Fingers need something larger than the bare lever of a miniature slide switch on the belly of a toy quadcopter.

Datum: the outer face of the recess floor under which the switch is mounted, z outward. The lever is 2.0 x 1.5 mm, its long side in the direction of travel. It comes through a 5.0 x 2.5 mm hole and ends at z 2.08. It travels 2 mm in all. The recess is 8.6 mm long, centred on the travel, and the belly's surface is at z 2. Across the travel, it is 2.8 mm from the lever's middle to the recess's outer side wall, and 3.15 mm to the edge of the battery hatch on the other side. The ground is 9.5 mm above the floor when the craft stands.

The part goes on from outside after the switch is fixed, and must not come off in play. Allow for a 5 N push by a thumb. Need: 100,000 a year.

With 2 mm of travel in an 8.6 mm recess, the knob can be up to 6.6 mm long. I make it 5.6 mm, which leaves 0.5 mm at each end, and 3.7 mm wide. It floats 0.3 mm above the recess's floor so that it does not drag, and is 2.9 mm tall. Its top stands 1.2 mm proud of the belly: easy to find, and well clear of the ground.

Four V-grooves across the top give the thumb a grip.

Underneath, a pocket 1.78 mm deep takes the lever up to its end. It has 0.06 mm of room per side and one small rib on each face, which the lever crushes by 0.1 mm. That holds without glue and forgives the scatter of a bought switch.

It is injection moulded in ABS, which is stiff enough for the ribs to keep their grip. The sides taper by one degree, and the mould parts at the foot.

The model, in FreeCAD:

```python
"""Switch knob. Its foot is at z 0, which is 0.3 mm above the recess's floor."""

import math

import FreeCAD as App
import Part
from FreeCAD import Vector

WALL = 0.92
CRUSH, SLACK = 0.1, 0.06  # a side: how far a seat's ribs are crushed by the bought part, and the room between them
SWITCH_LEVER = 3
LEVER_X, LEVER_Y = 2, 1.5
KNOB_L, KNOB_W, KNOB_H = 5.6, 3.7, 2.9


def rounded_rectangle(length, width, radius, z):
    arcs = []
    for sx, sy, start in ((1, 1, 0), (-1, 1, 90), (-1, -1, 180), (1, -1, 270)):
        centre = Vector(sx * (length / 2 - radius), sy * (width / 2 - radius), z)
        points = []
        for angle in (start, start + 45, start + 90):
            a = math.radians(angle)
            points.append(centre + Vector(radius * math.cos(a), radius * math.sin(a), 0))
        arcs.append(points)
    edges = []
    for i, points in enumerate(arcs):
        edges.append(Part.Arc(*points).toShape())
        edges.append(Part.LineSegment(points[2], arcs[(i + 1) % 4][0]).toShape())
    return Part.Wire(edges)


def make_switch_knob():
    inset = KNOB_H * math.tan(math.radians(1))
    foot = rounded_rectangle(KNOB_L, KNOB_W, 0.5, 0)
    top = rounded_rectangle(KNOB_L - 2 * inset, KNOB_W - 2 * inset, 0.5 - inset, KNOB_H)
    knob = Part.makeLoft([foot, top], True, True)

    for x in (-1.8, -0.6, 0.6, 1.8):
        groove = Part.makeBox(0.45, KNOB_W + 1, 0.45, Vector(-0.225, -(KNOB_W + 1) / 2, -0.225))
        groove.rotate(Vector(0, 0, 0), Vector(0, 1, 0), 45)
        knob = knob.cut(groove.translated(Vector(x, 0, KNOB_H)))

    # a rib on each side grips the lever
    depth = SWITCH_LEVER - WALL - 0.3
    seat_x, seat_y = LEVER_X + 2 * SLACK, LEVER_Y + 2 * SLACK
    seat = Part.makeBox(seat_x, seat_y, depth, Vector(-seat_x / 2, -seat_y / 2, 0))
    for side in (1, -1):
        for x, y in ((side * (LEVER_X / 2 - CRUSH + 0.3), 0), (0, side * (LEVER_Y / 2 - CRUSH + 0.3))):
            seat = seat.cut(Part.makeCylinder(0.3, depth, Vector(x, y, 0)))
    return knob.cut(seat)


result = make_switch_knob()
Part.show(result)
```
